A fused switch hangs on an indoor overhead bus duct. This part is its back and both long walls. Datum: x from the load end, y from the lower wall's inside, z from the back's inside.
- Inside 228 mm high, 122 mm deep; 500 mm long. Steel plates close both ends permanently.
- Three live contacts, 16 mm long in x, pass through the back at x 396, y 61, 95, 129; keep 8 mm of air.
- M5 screws enter the back at (142, 116.5), (161, 73.5), (282/324, 73.5/116.5), (378, 31/159), (487, 98), (315/332, 12.5/214.5).
- Earth: M5 screw (463, 190), 3 mm rivet (468, 160).
- Both long walls: M5 pivot screw at x 312, z 15. Lower wall: 6 mm pivot (369, 26), 1.4 mm spring wire (397, 18).
- Optional 1 inch conduit, either long wall: x 29, z 46.
- Hangers behind x 60 and 356; the one at 356 may carry 270 N, when 130 N pulls the handle down at x 524.
- At most 3 kg; 1,500 a year.

The back and both long walls are one sheet of 1.5 mm DC01, punched on a turret and folded. At 1,500 a year a press tool would be spread over too few boxes. The sheet weighs about 2.8 kg; 2 mm would weigh 3.7 kg, over the limit.

Flanges 14 mm deep turn in at both ends, so the end plates can be spot welded flat against them. They are mitred where they meet in the corners. Paint follows welding, with the earth patch left bare.

An M5 thread would get fewer than two turns in 1.5 mm, so the 13 fixing screws get 6.4 mm holes for pressed-in nuts. The stepped window for the contacts starts at x 380, which leaves 8 mm to their edge at x 388. All holes stay at least 5 mm from the bends, so folding does not pull them out of shape.

Each 35 mm conduit slug is sheared 1.2 mm deep and hangs on two 4 mm tabs. It stays shut until someone knocks it out.

The part in CadQuery (millimetres):

```python
"""Box."""

from math import sqrt
import cadquery as cq

LENGTH, HEIGHT, DEPTH = 500, 228, 122
SHEET = 1.5
FLANGE = 14
CLINCH_HOLE = 6.4
RIVET_HOLE = 3.1
CENTRE, PITCH = 95, 43
WALLS = (-PITCH / 2, PITCH / 2)
WINDOW = [(380, 38), (480, 38), (480, 131), (442, 131), (442, 152), (380, 152)]
SPARE_D = 4.2
SPARE = [(x, CENTRE + side * y) for x, y in ((100, 26), (186, 17), (219, 26), (236, 26), (253, 17)) for side in (-1, 1)]
SPARE += [(179, CENTRE + 26), (179, CENTRE - 26), (463, 9)]
KNOCKOUT, KNOCKOUT_AT = 35, (29, 46)  # 1 inch conduit
SHEARED, KNOCKOUT_TAB = 0.8, 4  # a slug is pushed out by this share of its thickness, and hangs on two tabs
BLOCK_SCREWS = [(142, WALLS[1]), (161, WALLS[0])]
BASE_SCREWS = [(x, y) for x in (282, 324) for y in WALLS]
INSULATOR_SCREWS = [(378, -64), (378, 64), (487, 3)]
EARTH_X = 463
EARTH_YS = (190, 139)
EARTH_SCREW, EARTH_RIVET = (EARTH_X, EARTH_YS[0]), (468, 160)
BAIL_PIVOT = (312, 15)
M5_CLOSE = 5.2
PIVOT_TAIL = 6
LEVER_PIVOT = (369, 26)
WALL_HOLE = (397, 18)
TORSION_HOLE = 3.2
FRAME_YS = (27.5, 199.5)
FRAME_SCREW_XS, FRAME_SCREW_OFF = (315, 332), 15

FRAME_SCREWS = [(x, y + side * FRAME_SCREW_OFF) for y, side in zip(FRAME_YS, (-1, 1)) for x in FRAME_SCREW_XS]
MOUNT_SCREWS = [(x, CENTRE + y) for x, y in BLOCK_SCREWS + BASE_SCREWS + INSULATOR_SCREWS]
CLINCH_NUTS = MOUNT_SCREWS + FRAME_SCREWS


def discs(plane, d, points, depth, both=False):
    return cq.Workplane(plane).pushPoints(points).circle(d / 2).extrude(depth, both=both)


def flange(plane, length, leg, t):
    """A flange at the x = 0 end: its bend is sketched on plane and runs for length, its leg is sketched on YZ."""
    k = sqrt(0.5)
    bend = (
        plane.moveTo(2 * t, -t)
        .threePointArc((2 * t - 2 * t * k, t - 2 * t * k), (0, t))
        .lineTo(t, t)
        .threePointArc((2 * t - t * k, t - t * k), (2 * t, 0))
        .close()
        .extrude(length)
    )
    return bend.union(cq.Workplane("YZ").polyline(leg).close().extrude(t))


def knockout(body, plane, d, t):
    """Shears a slug along the plane's z out of the sheet; its rim breaks away but for the tabs."""
    step = SHEARED * t
    tabs = cq.Workplane(plane).rect(KNOCKOUT_TAB, 2 * d).extrude(t)
    crack = cq.Workplane(plane).circle(d / 2 + 0.1).circle(d / 2).extrude(t).cut(tabs)
    return (
        body.union(cq.Workplane(plane).circle(d / 2).extrude(t + step))
        .cut(cq.Workplane(plane).circle(d / 2).extrude(step))
        .cut(crack)
    )


t, inset = SHEET, SHEET + 0.5
mitre = FLANGE - t
back_leg = [
    (inset, t),
    (inset + mitre, FLANGE),
    (HEIGHT - inset - mitre, FLANGE),
    (HEIGHT - inset, t),
]
side_leg = [(t, inset), (t, DEPTH), (FLANGE, DEPTH), (FLANGE, inset + mitre)]
back = flange(cq.Workplane("XZ", origin=(0, HEIGHT - inset, 0)), HEIGHT - 2 * inset, back_leg, t)
side = flange(cq.Workplane("XY", origin=(0, 0, inset)), DEPTH - inset, side_leg, t)
flanges = back.union(side).union(side.mirror("XZ", (0, HEIGHT / 2, 0)))

inside = (
    cq.Workplane("XY", origin=(2 * t, 0, 0))
    .box(LENGTH - 4 * t, HEIGHT, DEPTH, centered=False)
    .edges("|X and <Z")
    .fillet(t)
)
box = (
    cq.Workplane("XY", origin=(2 * t, -t, -t))
    .box(LENGTH - 4 * t, HEIGHT + 2 * t, DEPTH + t, centered=False)
    .edges("|X and <Z")
    .fillet(2 * t)
    .cut(inside)
    .union(flanges)
    .union(flanges.mirror("YZ", (LENGTH / 2, 0, 0)))
)

box = (
    box.cut(cq.Workplane("XY").polyline(WINDOW).close().extrude(-t))
    .cut(discs("XY", SPARE_D, SPARE, -t))
    .cut(discs("XY", CLINCH_HOLE, CLINCH_NUTS, -t))
    .cut(discs("XY", M5_CLOSE, [EARTH_SCREW], -t))
    .cut(discs("XY", RIVET_HOLE, [EARTH_RIVET], -t))
    .cut(discs("XZ", TORSION_HOLE, [WALL_HOLE], t, both=True))
    .cut(discs("XZ", PIVOT_TAIL + 0.1, [LEVER_PIVOT], t, both=True))
    .cut(discs("XZ", M5_CLOSE, [BAIL_PIVOT], HEIGHT + t, both=True))
)
for y, out in ((0, -1), (HEIGHT, 1)):
    box = knockout(box, cq.Plane((KNOCKOUT_AT[0], y, KNOCKOUT_AT[1]), (1, 0, 0), (0, out, 0)), KNOCKOUT, t)

result = box
```
